In a multi-tube mixer, a crank moves a tray round a circle of 1.8 mm radius without turning it. A foam pad on the tray holds the tube rack. Datum: tray centre, underside; mm.

- A bearing holder, 70 across, sits under the centre, with four M5 threads on a 57 mm circle, at 45° to the sides.
- Four legs, 19 across, stand below at (±143, ±65), each with an M6 thread.
- The pad is 306 x 174 x 25. It must not slip sideways, yet lifts out by hand for washing.
- Fixed posts have their near faces 163 to the left and right of the crank's axis.
- Load: 555 N sideways at height 42.5, turning at 2,500 rpm, plus 145 N down. Life is 5,000 hours.
- Each 100 g of tray adds 12 N of shake.
- Samples leak on it, and it is wiped with ethanol.
- Yearly need: 1,200.

A tray that shakes with its load should be light but must not crack. In 2.5 mm 5052-H32 it weighs about 0.45 kg. Steel of the same thickness would add 0.86 kg, and 0.86 x 123 m/s² = 106 N of shake. It is laser cut, bent on four sides and powder coated.

The raised edges are 18 mm high and stand 304 x 172 mm apart inside. The pad is 2 mm larger each way, so it is squeezed in and cannot slip, but still pulls out.

The legs flex the corners at every turn. The corners are therefore left open, and the bends end in round reliefs of 1.5 mm radius, since a sharp slit would start a crack. Stress there and round the hub is estimated at 50 to 60 MPa, still to be tested.

Outside, the tray is 309 x 177 mm. At the end of its orbit it stays 163 - 154.5 - 1.8 = 6.7 mm from the posts.

CAD program (CadQuery, mm):

```python
"""Tray."""

from math import cos, radians, sin
import cadquery as cq

HOLDER_SCREWS = [(28.5 * cos(radians(a)), 28.5 * sin(radians(a))) for a in range(45, 360, 90)]
LEGS = [(x, y) for x in (-143, 143) for y in (-65, 65)]
TRAY, TRAY_T, TRAY_R, TRAY_RELIEF = (309, 177), 2.5, 2.5, 1.5
LIP_H, LIP_SLANT, LIP_R = 18, 13, 10
CLEAR = {3: 3.4, 4: 4.5, 5: 5.5, 6: 6.6, 8: 9}

bend = TRAY_R + TRAY_T
half = [size / 2 - bend for size in TRAY]
tray = (
    cq.Workplane("XY")
    .box(2 * half[0], 2 * half[1], TRAY_T, centered=(True, True, False))
    .faces(">Z")
    .workplane()
    .rarray(2 * half[0], 2 * half[1], 2, 2)  # round reliefs, for the legs flex the corners at every turn
    .hole(2 * TRAY_RELIEF)
)
mid = sin(radians(45))
for turn in range(4):
    along, out = half[turn % 2] - TRAY_RELIEF, half[1 - turn % 2]
    corner = (
        cq.Workplane("YZ")
        .moveTo(-out, 0)
        .threePointArc((-out - bend * mid, bend - bend * mid), (-out - bend, bend))
        .lineTo(-out - TRAY_R, bend)
        .threePointArc((-out - TRAY_R * mid, bend - TRAY_R * mid), (-out, TRAY_T))
        .close()
        .extrude(along, both=True)
    )
    lip = (
        cq.Workplane("XZ", origin=(0, -out - TRAY_R, 0))
        .polyline([(-along, bend), (along, bend), (along - LIP_SLANT, LIP_H), (LIP_SLANT - along, LIP_H)])
        .close()
        .extrude(TRAY_T)
        .edges("|Y")
        .edges(">Z")
        .fillet(LIP_R)
        .union(corner)
    )
    tray = tray.union(lip.rotate((0, 0, 0), (0, 0, 1), 90 * turn))
for d, places in ((CLEAR[6], LEGS), (CLEAR[5], HOLDER_SCREWS)):
    tray = tray.faces("<Z").workplane(origin=(0, 0, 0)).pushPoints(places).hole(d)

result = tray
```
